Inside a rover's box, four battery packs must lie above the circuit boards on a removable floor. From the box's centre (x ahead, y left), the walls are at y = +-76 mm and the end panels at x = +-124.5; lamp wires climb close behind the front one. Above the floor, the heads of two hinge screws stand 2.45 mm in from the right wall, at x = +-105. Ledges 12 mm wide run along both walls from x = -65 to 65, with M3 threads at x = +-55, y = +-69. The packs weigh 1.46 kg, cover x = -121 to 67 and y = -72 to 60, and are held by a 20 mm strap about y = -6. Leads rise from the boards at x = 88 to 109, y = 40 to 51, and must stay plugged in when the floor is lifted out. The battery lead runs along the left wall at y = 64 to 71, and is tied down at x = 72. We need 20 a year.

This floor separates live packs from bare boards, so it is an insulator: clear PET sheet, 4 mm thick, laser-cut. The packs' 14.3 N across the 128 mm between the ledges bends it by about 0.2 mm.

It measures 236 x 147 mm. That leaves 2.5 mm at each wall, room for the strap behind, and 9.5 mm in front for the lamp wires. The hinge screws' heads take all but 0.05 mm of the right-hand gap, so the deck is held to the left as it is lifted past them.

The leads decide the main feature. A closed hole would trap their plugs, so a notch 30 mm wide runs out through the front edge, and the deck, once lifted above the walls, is drawn back off the leads. The strap passes round the rear edge and through a 26 x 3 mm slot just ahead of the packs. One 3.2 mm hole beside the battery lead takes the cable tie, which loops round the deck's left edge and is cut before the deck comes out. The four screws are countersunk, to lie flush with the top.

CAD program (CadQuery, mm):

```python
"""Deck. The clear plate between boards and batteries."""

import cadquery as cq

CLEAR = {2: 2.4, 3: 3.4, 4: 4.5, 5: 5.5, 6: 6.6}
SUNK_HEAD = 6.8  # countersink for ISO 10642 M3
LEDGE_X = 55
DECK_T = 4
DECK_REAR = -121
DECK_FRONT = 115
DECK_W = 147
DECK_SCREWS = [(x, y) for x in (-LEDGE_X, LEDGE_X) for y in (-69, 69)]
DECK_NOTCH = (82, 30, 60)  # its rear, right and left edge; open to the front, so that the deck comes out past all leads
PACK_W = 47
PACKS = 4
PACK_Y = -6
STRAP_W = 20
LEAD_TIE = (72, 62.5)
TIE_HOLE = 3.2


def span(x0, x1, y0, y1, r):
    """A rectangle between four edges."""
    return (
        cq.Workplane("XY")
        .center((x0 + x1) / 2, (y0 + y1) / 2)
        .rect(x1 - x0, y1 - y0)
        .extrude(DECK_T)
        .edges("|Z")
        .fillet(r)
    )


STRAP_X = DECK_REAR + PACKS * PACK_W

deck = (
    span(DECK_REAR, DECK_FRONT, -DECK_W / 2, DECK_W / 2, 4)
    .cut(span(DECK_NOTCH[0], 2 * DECK_FRONT, *DECK_NOTCH[1:], 5))
    .faces(">Z")
    .workplane(origin=(0, 0, DECK_T))
    .pushPoints([LEAD_TIE])
    .hole(TIE_HOLE)
    .pushPoints([(STRAP_X + 1.5, PACK_Y)])
    .slot2D(STRAP_W + 6, 3, 90)
    .cutThruAll()
    .pushPoints(DECK_SCREWS)
    .cskHole(CLEAR[3], SUNK_HEAD, 90)
)

result = deck
```
